Inside the robot's head a servo hangs with its shaft down and moves the jaw through a screw. Your part carries that servo on the head's frame. One piece.

Datum is the shaft's axis, at the top of the frame's two cheeks. These are 9 mm wide, with inner faces 36 mm to each side, and run from 20 mm behind the axis to 14 mm ahead of it. Each has a pilot hole for a 2.9 mm tapping screw, 7 mm behind the axis and 40.5 mm out.

The servo's case is 40.4 × 20 mm. Its middle lies 10.1 mm to the right of the shaft. Its ears have holes at 49.5 × 10 mm, and must rest 7 mm above the cheeks for the screw to reach its nut. At stall the screw pushes or pulls with 88 N. The servo should come out from above.

A flat bridge from cheek to cheek with a window for the servo is enough. The ears' height makes it 7 mm thick. It is printed flat in ABS, so it needs no supports and its layers run along the span.

The bridge is 90 mm long, to the cheeks' outer faces, and 26 mm wide. The window is 40.9 × 20.5 mm, 0.25 mm clear all round, so the servo drops in from above. That leaves two strips only 2.75 mm wide beside it, and they are the weak place. When the 88 N lifts the bridge against its two screws, the bending beside the window is about 1,060 N mm, and 1,060 / 45 = 24 MPa. ABS bears that at a stall that lasts moments.

Four 2.3 mm pilot holes match the ears; two screws across the corners will hold the servo. Two 3.4 mm holes take the screws into the cheeks, with their heads on top where a driver reaches them.

The model, in OpenSCAD:

```openscad
// Jaw support. x points forward, y to the robot's left and z up; the shaft's axis stands at x = 32, y = 0, and the cheeks' top lies at z = 40.5.

$fn = 96;

CLEAR = 3.4;  // clearance holes
PILOT = 2.3;  // holes for tapping screws

// The standard servo
LONG = 40.4;
WIDE = 20;
EAR = 2.5;
PITCH = 49.5;
ACROSS = 10;
AXIS = 10.1;

FRAME_IN = 36;
FRAME_OUT = 45;
FRAME_TOP = 40.5;
JAW_SCREW_X = 32;
JAW_SERVO_Z = 50;

top = JAW_SERVO_Z - EAR;
middle = AXIS - LONG / 2;

module outline(size, r) {
    offset(r) offset(delta = -r) square(size, center = true);
}

// The screws through a servo's ears
module servo_holes(d) {
    for (a = [1, -1], b = [1, -1])
        translate([JAW_SCREW_X + b * ACROSS / 2, middle + a * PITCH / 2])
            circle(d = d);
}

module support_holes(d) {
    for (s = [1, -1])
        translate([JAW_SCREW_X - 7, s * (FRAME_IN + FRAME_OUT) / 2])
            circle(d = d);
}

module support() {
    translate([0, 0, FRAME_TOP])
        linear_extrude(top - FRAME_TOP)
            difference() {
                translate([JAW_SCREW_X, 0])
                    outline([2 * 13, 2 * FRAME_OUT], 2);
                translate([JAW_SCREW_X, middle])
                    square([WIDE + 0.5, LONG + 0.5], center = true);
                servo_holes(PILOT);
                support_holes(CLEAR);
            }
}

support();
```
